Please design the visible centre of a mower's rear wheel. It hides the hub, clamps a decorative frame and still lets a workshop reach the wheel's fixing screw.

Datum: wheel axis, z outward, wheel face at z 11, mm.

- Five 4.2 × 16 thread-forming screws come from behind at radius 25, first at 0°. Their heads bear at z 4.
- The frame is a five-armed tray, its first arm also at 0°, floor z 11 to 13, edge up to z 15.5, with a central hole of radius 31. Its inner edge lies 1.8 inside arms that are 34 wide at radius 38 and 30 wide at their ends, radius 86.
- The fixing screw has an 18 mm washer and ends at z 16.
- A soft plug closes the access: head 37 across and 2 thick, neck 33.8 across and 2.5 long, then a 35.2 bead.

Keep below z 30. Sun, rain and hose water; 40,000 a year.

Nothing here is heavily loaded, but it faces the sun for years. ASA keeps its colour without paint, and a two-plate mould is enough.

The five arms lie in the frame's tray with about 0.4 mm of play and press on its floor at z 13, so the frame needs no fastening of its own. All screws come from behind and stay hidden. Each reaches 9 mm into a boss that stands on the wheel at z 11.

In the middle rises a cap, 68 across and ending at z 24, hollow so that it clears the fixing screw and washer. Its opening is 34 wide, enough for the 18 mm washer and a driver.

A 38 mm recess takes the plug's head flush with the face. The wall below is 2.5 thick, the length of the plug's neck, so the 35.2 bead snaps behind the 34 hole.

The model, in build123d:

```python
"""Wheel cover."""

import math
from build123d import *

DRAFT = 1
SCREW_PILOT = 3.3
SPOKES = 5
SPOKE_TIP = (86, 15)
SPOKE_ROOT = (38, 17)
WEB_Z, HUB_CAP_R, HUB_CAP_Z, PLUG_R = 11, 34, 24, 19
HUB_SCREW_R = 25


def polar(r, angle):
    return r * math.cos(math.radians(angle)), r * math.sin(math.radians(angle))


def lean(height, draft=DRAFT):
    return abs(height) * math.tan(math.radians(draft))


def post(d, tip, root, at=(0, 0), draft=0.6):
    """A drafted boss or core pin along z, d across at its tip."""
    place = Plane((at[0], at[1], tip), z_dir=(0, 0, root - tip))
    return Solid.make_cone(d / 2, d / 2 + lean(root - tip, draft), abs(root - tip), place)


def pin(d, mouth, end, at=(0, 0)):
    """A core pin along z, d across at the mouth of its hole."""
    return post(d - 2 * lean(end - mouth, 0.55), end, mouth, at, 0.55)


def rod(d, z0, z1, at=(0, 0)):
    return Solid.make_cylinder(d / 2, abs(z1 - z0), Plane((at[0], at[1], min(z0, z1))))


def section(*points):
    """An upright face through (radius, z) or (x, z) corners, to revolve or extrude."""
    return Face(Wire.make_polygon([(r, 0, z) for r, z in points]))


def rounded(face, r, *corners):
    """An upright face with the corners nearest to these (radius, z) or (x, z) rounded."""
    return face.fillet_2d(r, [face.vertices().sort_by_distance((x, 0, z))[0] for x, z in corners])


def outline(points, r=0, grow=0, z=0):
    """A level outline through corner points (counter-clockwise), moved outward by grow and rounded by r + grow."""
    corners = [Vector(*p[:2], z) for p in points]
    ways = [(b - a).normalized() for a, b in zip(corners, corners[1:] + corners[:1])]
    edges, ends = [], []
    for p, a, b in zip(corners, ways[-1:] + ways[:-1], ways):
        out = Vector(a.Y + b.Y, -a.X - b.X) / (1 + a.dot(b))
        turn = a.cross(b).Z / (1 + a.dot(b))
        back = (r + math.copysign(1, turn) * grow) * abs(turn) if r else 0
        ends.append((p + out * grow - a * back, a, p + out * grow + b * back))
    for (start, way, end), following in zip(ends, ends[1:] + ends[:1]):
        edges += [Edge.make_tangent_arc(start, way, end)] if r else []
        edges.append(Edge.make_line(end, following[0]))
    return Wire(edges)


def block(points, tip, root, r=0, grow=0, draft=DRAFT):
    """A drafted prism along z that has the outline at its tip and widens toward its root."""
    return Solid.make_loft([outline(points, r, grow, tip), outline(points, r, grow + lean(root - tip, draft), root)], ruled=True)


def star(tip=SPOKE_TIP[0]):
    """The corners of the five spokes."""
    corners = [(SPOKE_ROOT[0], -SPOKE_ROOT[1]), (tip, -SPOKE_TIP[1]), (tip, SPOKE_TIP[1]), SPOKE_ROOT]
    return [tuple(Vector(p).rotate(Axis.Z, k * 360 / SPOKES))[:2] for k in range(SPOKES) for p in corners]


def hub_screws():
    return [polar(HUB_SCREW_R, k * 360 / SPOKES) for k in range(SPOKES)]


top, seat = WEB_Z + 4.2, HUB_CAP_Z - 2
foot, corner = (HUB_CAP_R, top + 1.6), (HUB_CAP_R - 2.8, seat - 0.5)  # of the cap's wall, outside and inside
with BuildPart() as cover:
    add(block(star(), top, WEB_Z + 2, 4, -2.2))
    revolve(rounded(section((0, top - 1), (HUB_CAP_R + 2.2, top - 1), (HUB_CAP_R + 2, top + 0.8), foot, (HUB_CAP_R - 0.4, seat), (HUB_CAP_R - 1, seat + 1.3), (HUB_CAP_R - 2.6, HUB_CAP_Z), (0, HUB_CAP_Z)), 1, foot), Axis.Z)
    revolve(rounded(section((0, WEB_Z), (HUB_CAP_R - 2.4, WEB_Z), corner, (PLUG_R + 3.4, seat - 0.5), (PLUG_R + 3, seat - 2.5), (0, seat - 2.5)), 1.2, corner), Axis.Z, mode=Mode.SUBTRACT)
    add([post(8, WEB_Z, seat, p) - pin(SCREW_PILOT, WEB_Z - 1, seat + 1, p) for p in hub_screws()])
    add([post(2 * PLUG_R, seat, HUB_CAP_Z, draft=2), rod(2 * PLUG_R - 4, seat - 3, seat)], mode=Mode.SUBTRACT)

result = cover.part
```
